On two of a drone's six arms the motor hangs below its pod. The pod's open top needs a cover that also carries a satellite antenna. 200 a year, outdoors.

Datum: centre of the pod's open face; x outward along the arm, z up, in mm.
- Pod: 58 round with a tail whose sides leave the round as tangents and narrow to 28 wide at x -46. It has no side walls of its own. Its deck lies below, with a rim whose top is at z -24.5. Inside the rim the deck rises to z -22.5; this middle is 55 round, and 23 wide in the tail.
- Tube boss in the tail: 23 wide.
- M3 threads at (24.2, 0) and (-35.5, ±8.5), level with the face.
- Two screw heads, 5.7 x 1.65, stand on the face at x -41 and -31.
- Arm tube: 20 diameter, axis at z -13, enters at x -46.
- Antenna: 42 diameter, 22 g, three M2.5 on a 26 circle, lead in the middle. It needs the highest place.
- The cover must hold a loop of spare antenna lead of 14 radius, so that it can be lifted before unplugging.
- Water must run out.

The cover has to be roof, side wall and antenna stand at once. Sintered PA12 makes it in one piece without a mould.

A 60 mm base tapers to 43 mm at the top, just wider than the antenna, 26 mm above the pod. The inside is hollow and leaves room for the coiled lead. The walls are 3 mm at the base, thinning to 2 mm at the top of the slope and to 1.4 mm round the front well and the scallops, and the antenna's seat is 2.5 mm thick.

The pod's missing side wall hangs from the cover as a 1.2 mm skirt. It ends 0.3 mm above the deck's rim, and water leaves through that gap.

The front screw stands in a 9 mm column with a deep well, so that a short screw reaches the pod through 2.6 mm of nylon. The rear screws sit in similar wells in the lower tail. Pockets of 6.4 x 2 mm clear the two screw heads, and a saddle passes 0.5 mm above the tube. Two scallops mark the slope.

Each of the three screw wells drains through a slot 3 mm wide, open at the top and as deep as the well's floor. It runs out through the nearest outer wall: forward from the front well, sideways from the rear ones. Without the slots, rain would stand 10 mm deep in the front well and 8 mm deep in the rear ones.

CAD program (CadQuery, mm):

```python
"""Antenna dome. Closes a side pod from above and carries its GNSS antenna."""

import math
import cadquery as cq

POD_R, POD_HALF, TAIL_X, TAIL_HALF, TAIL_R = 29, 13, -46, 14, 3
POD_WALL = 1.2
POD_BOSS_W = 23
DECK_RIM = 1.5
SKIRT_GAP = 0.3
POD_PINS, PIN_HEAD_ROOM = (-41, -31), (6.4, 2)  # screws that pin the tube and end flush with its bore, and the room of their heads
DASH, DASH_ANGLES, DASH_Z = (6, 2.5, 0.4), (62, 92), (0.5, 6.5)  # sunk dashes in both flanks
COVER_T = 2.6
COVER_HOLES = [(24.2, 0), (-35.5, 8.5), (-35.5, -8.5)]
DRAIN, DRAIN_ANGLES = (12, 3), (0, 90, -90)  # slots that drain the screws' wells: length from the screw's axis to beyond the outer wall, width, and the way out of each
DOME_R, DOME_BAND, DOME_TOP_R, DOME_H, DOME_TAIL_H, DOME_WALL = 30, 7, 22, 26, 11, 2
SCALLOP_D, SCALLOP_R, SCALLOP_ANGLE = 6.2, 26, 52  # in the dome's slope
CAP_PCD = 26
INSERT_BOSS = 9
THREAD = {2.5: (0.45, 2.05, 2.9), 3: (0.5, 2.5, 3.4), 4: (0.7, 3.3, 4.5)}


def bore(z, points, d, depth):
    """Flat-bottomed holes that go down from a level, as a tool to cut with."""
    return cq.Workplane("XY", origin=(0, 0, z)).pushPoints(points).circle(d / 2).extrude(-depth)


def ring_of(pcd, count, start=0):
    return [(pcd / 2 * math.cos(math.radians(start + 360 * k / count)), pcd / 2 * math.sin(math.radians(start + 360 * k / count))) for k in range(count)]


CAP_HOLES = ring_of(CAP_PCD, 3)


def about_z(profile):
    return cq.Workplane("XZ").polyline(profile).close().revolve(360, (0, 0, 0), (0, 1, 0))


def pod_plan(height, inset=0):
    """A round with a tail that runs out toward the tube, drawn in by inset and extruded."""
    touch = math.atan2(TAIL_HALF, TAIL_X) - math.acos(POD_R / math.hypot(TAIL_X, TAIL_HALF))
    r, tail_x = POD_R - inset, TAIL_X + inset
    x, y = r * math.cos(touch), r * math.sin(touch)
    tail_half = (r - tail_x * math.cos(touch)) / math.sin(touch)
    return (
        cq.Workplane("XY")
        .moveTo(x, y)
        .lineTo(tail_x, tail_half)
        .lineTo(tail_x, -tail_half)
        .lineTo(x, -y)
        .threePointArc((r, 0), (x, y))
        .close()
        .extrude(height)
        .edges("|Z and <X")
        .fillet(TAIL_R - inset)
    )


SKIRT_H = 2 * POD_HALF - DECK_RIM - SKIRT_GAP


def pod_skirt():
    """The wall of a pod hangs on its cover and ends just short of the deck's rim, where water runs out."""
    gap = cq.Workplane("XY").center(TAIL_X, 0).rect(-2 * TAIL_X, POD_BOSS_W + 2 * SKIRT_GAP).extrude(-SKIRT_H)
    return pod_plan(-SKIRT_H).cut(pod_plan(-SKIRT_H, POD_WALL)).cut(gap)


scallops = [(SCALLOP_R * math.cos(math.radians(SCALLOP_ANGLE)), side * SCALLOP_R * math.sin(math.radians(SCALLOP_ANGLE))) for side in (1, -1)]

dome = about_z([(0, 0), (DOME_R, 0), (DOME_R, DOME_BAND), (DOME_TOP_R, DOME_H - 2), (DOME_TOP_R - 0.5, DOME_H), (0, DOME_H)])
tail = (
    pod_plan(DOME_TAIL_H)
    .faces(">Z")
    .edges()
    .chamfer(2.5)
    .intersect(cq.Workplane("XY").box(100, 100, 100).translate((-14 - 50, 0, 0)))
)

# Saddle over the tube
saddle = (
    cq.Workplane("XY", origin=(TAIL_X - 11.3, 0, -2.5))
    .rect(22, 14)
    .extrude(5)
    .edges("|Z")
    .fillet(3)
)
bridge = cq.Workplane("XY", origin=(TAIL_X, 0, 0)).rect(8, 8).extrude(2.5)
part = dome.union(tail).union(saddle).union(bridge).union(pod_skirt())

inner = POD_R - DOME_WALL
cavity = about_z([(0, 0), (inner, 0), (inner, DOME_BAND + 1), (DOME_TOP_R - DOME_WALL, DOME_H - 2.5), (0, DOME_H - 2.5)])
part = part.cut(cavity.cut(bore(DOME_H, COVER_HOLES[:1] + scallops, INSERT_BOSS, DOME_H)))

for angle in DASH_ANGLES:
    for side in (1, -1):
        for z in DASH_Z:
            dash = cq.Workplane("XY").box(2 * DASH[2], DASH[0], DASH[1]).translate((POD_R, 0, -POD_HALF - z))
            part = part.cut(dash.rotate((0, 0, 0), (0, 0, 1), side * angle))

part = (
    part.cut(bore(DOME_H, scallops, SCALLOP_D, DOME_H - DOME_BAND - 2))
    .cut(bore(PIN_HEAD_ROOM[1], [(x, 0) for x in POD_PINS], *PIN_HEAD_ROOM))
    .cut(bore(DOME_H, COVER_HOLES, 6.2, DOME_H - COVER_T))
    .cut(bore(DOME_H, COVER_HOLES, THREAD[3][2], DOME_H))
)

# Drain slots, level with the wells' floors and open at the top
for (x, y), angle in zip(COVER_HOLES, DRAIN_ANGLES):
    slot = cq.Workplane("XY").box(*DRAIN, DOME_H, centered=(False, True, False))
    part = part.cut(slot.rotate((0, 0, 0), (0, 0, 1), angle).translate((x, y, COVER_T)))

part = part.cut(bore(DOME_H, CAP_HOLES, THREAD[2.5][2], 3)).cut(bore(DOME_H, [(0, 0)], 8, 3))

result = part
```
